Needed 3,000 times a year: the rear half of a three-pole breaker case for 600 V, 50 A and 14 kA faults, which carries the live parts and separates their arcs. From the centre of its back (mm up, forward), the cover meets it at 63 forward, and each pole, at 35 pitch, has copper straps at 8 forward, held from behind by M4 screws at 56, −28.5 and −56 and by M5 screws with 11 mm washers into 14 mm square lugs at ±70. The upper strap starts at 30.5, the middle pole's steel switch frame ends at 23.5 with M4 screws at 2.5 and 17, a 9 mm shaft crosses the poles at −10, 20 and a 7 mm one at −48, 42, and M4 screws at ±60.5, 17.5 to each side, clamp the case to earthed brackets over an insulating sheet. Tapping screws of 3.5 mm at ±73, 17.5 to each side, hold the cover, and the 7 mm shaft, the trip bar, rests its tail on the case at −40, 40.5, 44 to 47 left of the centre.

Arcs burn inside this case, so it is compression-moulded in BMC, a glass-filled polyester that does not melt. Three chambers open toward the cover, with 0.5° draft.

The walls between the poles are 6.3 mm thick at the mechanism. Slots in them, open at the cover's side, let both shafts drop in with their levers already fitted.

The floor is 8 mm thick because live M4 heads must sink into it. Each recess is 4.5 mm deep, and a 3.1 mm head on a 0.5 mm washer ends 0.9 mm below the back. At the lugs, 11.6 mm wells go right through, so the washers clamp copper to lug and not the moulding, which would creep. Cheeks 14.4 mm apart keep each lug from turning as its cable is clamped.

Strap and switch frame are only 7 mm apart. A rib 9 mm high and 2 mm thick between them makes the path over the floor 0.8 + 9 + 2 + 9 + 4.2 = 25 mm. The frame's upright sides rise past the rib's top, though, and from them the path skips the first climb: 0.4 mm to the wall, 1.6 along it and 16 slantwise over the rib and down to the strap. The shortest path is therefore about 18 mm, still over twice the bare 7.

The part in FreeCAD (millimetres):

```python
"""Breaker base, lying on its back: from the centre of the back, Y is the brief's up and Z its forward."""

import math

import FreeCAD as App
import Part
from FreeCAD import Vector


def four(u, v):
    return [(-u, -v), (u, -v), (-u, v), (u, v)]


THIN = 1.5
DRAFT = 0.5
PLAY = 0.2
CLEAR = {2.9: 3.2, 3: 3.4, 3.5: 3.8, 4: 4.5, 5: 5.5, 6: 6.6}  # clearance holes
PILOT = {2.9: 2.3, 3.5: 2.8}
STANDOFF_PITCH = 121
CASE_W = 104
CASE_L = 160
CASE_SPLIT = 63
CASE_FLOOR = 8
BAND_Y, BAND_PROUD = -62, 0.8  # thicker band round the load end
LINE_BAND_Y, LINE_BAND_PROUD = 72, 0.4  # and a slight one round the line end
POLE_PITCH = 35
POLES_X = (-POLE_PITCH, 0, POLE_PITCH)
MOUNT_SCREWS = four(POLE_PITCH / 2, STANDOFF_PITCH / 2)
COVER_SCREWS = four(POLE_PITCH / 2, 73)
CHAMBER_HALF, CENTRE_HALF, POCKET_HALF, CHAMBER_END = 13.2, 15.5, 11.2, 57.5
TONGUE_T, TONGUE_H, TONGUES_Y, LIP_END = 2, 3, [(-41, -18), (-2, 54)], 50  # the cover's laps between the poles and along the sides
BACK_POCKETS, MIDDLE_POCKETS = [(-49, -37), (-20, 8), (12, 48)], [(-49, -37), (-20, -6), (25, 48)]
STRAP_T = 3
SCREW_SEAT = 4
SPRING_WASHER = (4.3, 9, 0.5)  # DIN 137, pressed flat
LUG_WELL = 11.6
STRAP_TOP = CASE_FLOOR + STRAP_T
LUG_Y = 70
LUG_W = 14
LUG_KEY_H = 10
LUGS = [(x, y) for y in (LUG_Y, -LUG_Y) for x in POLES_X]
STRAP_SCREW_Y = 56
LOAD_SCREW_Y = -28.5
FLOOR_RIB_H = 9  # across each pole, between the line strap and the mechanism
CHUTE_Y = (27, 55.2)
BARRIER_Y = 55.4
CROSSBAR_AT = (-10, 20)
CROSSBAR_D = 9
CRADLE_NOSE = (53.5, 59)
FRAME_Y, FRAME_SCREWS = (-4, 23.5), [(0, 2.5), (0, 17)]
BASE_SCREWS = [(x, y) for y in (STRAP_SCREW_Y, LOAD_SCREW_Y, -STRAP_SCREW_Y) for x in POLES_X] + FRAME_SCREWS
TRIP_AT = (-48, 42)
TRIP_D = 7
LEAF_RIVET = 3
LEAF_RIVET_Y = -47.5
TRIP_SEATS = [(-44, TRIP_AT[0] + 8, TRIP_AT[1] + 2), (0, -44, CRADLE_NOSE[1] + THIN)]  # one spring returns the trip bar, the other holds the freed claw open


def left_half(corners):
    return [(-u, *rest) for u, *rest in reversed(corners)]


def both_sides(*corners):
    """A polygon that is symmetric about v, from the corners of its right half."""
    return [*corners, *left_half(corners)]


def rect(u0, u1, v0, v1, radius=0):
    return [(u0, v0, radius), (u1, v0, radius), (u1, v1, radius), (u0, v1, radius)]


def narrowing(start, end):
    return abs(end - start) * math.tan(math.radians(DRAFT))


def prism(corners, start, end):
    """A drafted prism on a counterclockwise polygon; it narrows toward the end.

    A corner (u, v, radius) is rounded, and inner corners open into cones.
    """
    up, rise, inset = Vector(0, 0, 1), Vector(0, 0, end - start), narrowing(start, end)
    points = [Vector(corner[0], corner[1], start) for corner in corners]
    faces, posts = [], []  # a post holds the lines (start point, end point) that run up a corner
    for i, (point, corner) in enumerate(zip(points, corners)):
        radius = corner[2] if len(corner) > 2 else 0
        before = up.cross(point - points[i - 1]).normalize()
        after = up.cross(points[(i + 1) % len(points)] - point).normalize()
        mitre = (before + after) * (1 / (1 + before.dot(after)))
        turn = math.degrees(math.atan2(before.cross(after).z, before.dot(after)))
        if radius or turn < 0:
            centre = point + mitre * radius
            middle = (before + after).normalize()
            post = [(centre - n * radius, centre + rise - n * (radius - inset)) for n in (before, middle, after)]
            faces += Part.LineSegment(*post[0]).toShape().revolve(centre, up, turn).Faces
        else:
            post = [(point, point + rise + mitre * inset)]
        posts.append(post)

    sides = list(zip(posts, posts[1:] + posts[:1]))
    for post, following in sides:
        (a, b), (c, d) = post[-1], following[0]
        faces.append(Part.Face(Part.makePolygon([a, c, d, b, a])))
    for level in (0, 1):
        edges = []
        for post, following in sides:
            edges.append(Part.LineSegment(post[-1][level], following[0][level]).toShape())
            arc = [line[level] for line in following]
            if len(arc) == 3 and arc[0].distanceToPoint(arc[2]) > 1e-6:
                edges.append(Part.Arc(*arc).toShape())
        faces.append(Part.Face(Part.Wire(edges)))

    skin = Part.makeCompound(faces)
    skin.sewShape()
    return Part.makeSolid(skin.Shells[0])


def discs(d, centres, start, end):
    """Drafted round plugs that narrow toward the end."""
    way = Vector(0, 0, 1 if end > start else -1)
    return [Part.makeCone(d / 2, d / 2 - narrowing(start, end), abs(end - start), Vector(x, y, start), way) for x, y in centres]


def case_outline():
    x, y = CASE_W / 2, CASE_L / 2
    return both_sides((x + BAND_PROUD, -y, 1.5), (x + BAND_PROUD, BAND_Y), (x, BAND_Y + 2), (x, LINE_BAND_Y - 1), (x + LINE_BAND_PROUD, LINE_BAND_Y), (x + LINE_BAND_PROUD, y, 1.5))


def case_laps(over=0):
    wall, half, lip = (CENTRE_HALF + POLE_PITCH - CHAMBER_HALF) / 2, TONGUE_T / 2 + over, POLE_PITCH + CHAMBER_HALF
    laps = []
    for way in (-1, 1):
        inner, outer = sorted((way * (lip + PLAY - 12 * over), way * (lip + TONGUE_T - PLAY + over)))
        laps.append(rect(inner, outer, -LIP_END - 5 * over, LIP_END + 5 * over))
        for low, high in TONGUES_Y:
            laps.append(rect(way * wall - half, way * wall + half, low - 5 * over, high + 5 * over, 0.6))
    return laps


def journal(y, z, d):
    """A slot across the poles, open at the top, with a round bottom."""
    r = (d + PLAY) / 2
    x = -POLE_PITCH
    left, right = Vector(x, y - r, z), Vector(x, y + r, z)
    top_left, top_right = Vector(x, y - r - 0.4, CASE_SPLIT), Vector(x, y + r + 0.4, CASE_SPLIT)
    wire = Part.Wire([
        Part.Arc(left, Vector(x, y, z - r), right).toShape(),
        Part.LineSegment(right, top_right).toShape(),
        Part.LineSegment(top_right, top_left).toShape(),
        Part.LineSegment(top_left, left).toShape(),
    ])
    return Part.Face(wire).extrude(Vector(2 * POLE_PITCH, 0, 0))


end, rib = CASE_L / 2 + 2, POCKET_HALF + 0.3
chambers, ribs, holes = [], [], []
for x in POLES_X:
    pole = Vector(x, 0, 0)
    wide = CHAMBER_HALF if x else CENTRE_HALF
    stages = [(POCKET_HALF, -end), (CHAMBER_HALF, -CHAMBER_END), (rib, 0.7 - BARRIER_Y), (wide, 3 - BARRIER_Y), (rib, FRAME_Y[1] + 0.8),
              (CHAMBER_HALF, CHUTE_Y[0] - 0.7), (POCKET_HALF, CHAMBER_END), (POCKET_HALF, end)]
    chamber = both_sides(*[(half, y) for (half, low), (_, high) in zip(stages, stages[1:]) for y in (low, high)])
    chambers.append(prism(chamber, CASE_SPLIT, CASE_FLOOR).translated(pole))
    for u, v in four(LUG_W / 2 + PLAY + 2.5, LUG_Y):  # cheeks that keep the lugs from turning
        cheek = rect(u - 2.5, u + 2.5, v - LUG_W / 2 - 1, v + LUG_W / 2 + 1)
        ribs.append(prism(cheek, CASE_FLOOR, STRAP_TOP + LUG_KEY_H).translated(pole))
    ribs.append(prism(rect(-rib, rib, FRAME_Y[1] + 0.8, CHUTE_Y[0] - 0.7), CASE_FLOOR, CASE_FLOOR + FLOOR_RIB_H).translated(pole))
    holes += discs(2 * LEAF_RIVET + 1, [(x, LEAF_RIVET_Y)], CASE_FLOOR, CASE_FLOOR - 2)
    for span in BACK_POCKETS if x else MIDDLE_POCKETS:
        holes.append(prism(rect(-POCKET_HALF, POCKET_HALF, *span, 3), 0, SCREW_SEAT).translated(pole))

x, y = TRIP_SEATS[0][:2]  # the trip bar's tail rests on this rib
ribs.append(prism(rect(x - 5, x, y - 1.5, y + 1.5), CASE_FLOOR, TRIP_AT[1] - 1.5))

holes += [prism(lap, CASE_SPLIT, CASE_SPLIT - TONGUE_H - PLAY) for lap in case_laps(PLAY)]
for (y, z), d in ((CROSSBAR_AT, CROSSBAR_D), (TRIP_AT, TRIP_D)):  # journals in the walls between the poles
    holes.append(journal(y, z, d))
holes += discs(LUG_WELL, LUGS, 0, CASE_FLOOR)
holes += discs(SPRING_WASHER[1] + 1, BASE_SCREWS, 0, SCREW_SEAT + SPRING_WASHER[2])
holes += discs(CLEAR[4], BASE_SCREWS, SCREW_SEAT, CASE_FLOOR)
holes += discs(6.5, MOUNT_SCREWS, CASE_SPLIT, 0)
holes += [Part.makeCylinder(PILOT[3.5] / 2, 11, Vector(x, y, CASE_SPLIT - 11)) for x, y in COVER_SCREWS]
holes += discs(6.5, COVER_SCREWS, 0, CASE_SPLIT / 3)

base = prism(case_outline(), CASE_SPLIT, 0)
base = base.cut(chambers)
base = base.fuse(ribs).removeSplitter()
base = base.cut(holes).removeSplitter()

result = base
Part.show(result)
```
